Overflow for the liquid basin of a mist sprayer. It stands in the basin's drain and lets liquid out only if the level rises too far. To empty the basin, the user pulls it out by hand, without tools, and later pushes it back.

Heights are from the basin's floor.

- Drain socket: 8 deep, tapering from 16.1 mm at the floor to 15.4 at its bottom, with a 9 mm outlet below.
- Normal level: 27.5. On ramps the liquid climbs to 43 at this spot and must not run off.
- An air inlet 100 away floods at 61.5, and the liquid must never get there. Ramps raise the liquid by up to 16 at the inlet.
- The basin's wall is 13 from the drain's centre.
- Water-based disinfectant, hypochlorous up to 200 ppm, at room temperature.
- 1,000 a year.

A soft tube can be pipe, plug and seal at once, so I cut this from extruded silicone tube. Silicone suits the dilute disinfectant, and a straight cut is all the part needs.

The outside is 16. It enters the socket's mouth with 0.1 of play and is squeezed by 0.6 at the bottom, which seals it and holds it upright, yet it still pulls out by hand. It also stays 5 clear of the basin's wall.

At 52 long, within 0.8 either way, and with 8 in the socket, its lip stands 44 above the floor. That is 1 over the highest level on a ramp, and 17.5 under the air inlet on level ground. The inlet needs that much: if the basin has filled to the lip and then meets a ramp, the liquid there reaches 44 + 16 = 60 and stops 1.5 under its edge. With a lip only 10 under the inlet, at 51.5, it would reach 67.5 and flood the inlet by 6. Both margins are thin and still have to be tried on a ramp: the first at the normal level, the second with the basin full and liquid still running in, as it then stands a little over the lip. If either fails, the air inlet must be raised, for the tube has only 2.5 to share between them. The part that stands up gives the fingers enough to grip.

The 2 mm wall leaves a 12 mm bore, so the 9 mm outlet limits the flow and not the pipe.

CAD program (CadQuery, mm):

```python
"""Standpipe. Its z = 0 is the lower end, 8 below the basin's floor.

The constants give heights from the ground: the basin's floor is POOL_Z, the air inlet's edge CHIMNEY_Z1.
"""

import cadquery as cq

THIN_WALL = 2.5
BASIN_Z = 480
POOL_Z = BASIN_Z + THIN_WALL
CHIMNEY_Z1 = 544
OVERFLOW_Z = CHIMNEY_Z1 - 17.5  # the lip; a ramp raises the liquid by 16 at the air inlet
STANDPIPE_D, STANDPIPE_WALL, STANDPIPE_Z = 16, 2, POOL_Z - 8  # outside diameter, wall, and height of the lower end

d = STANDPIPE_D
bore = STANDPIPE_D - 2 * STANDPIPE_WALL
length = OVERFLOW_Z - STANDPIPE_Z

result = cq.Workplane("XY").circle(d / 2).circle(bore / 2).extrude(length)
```
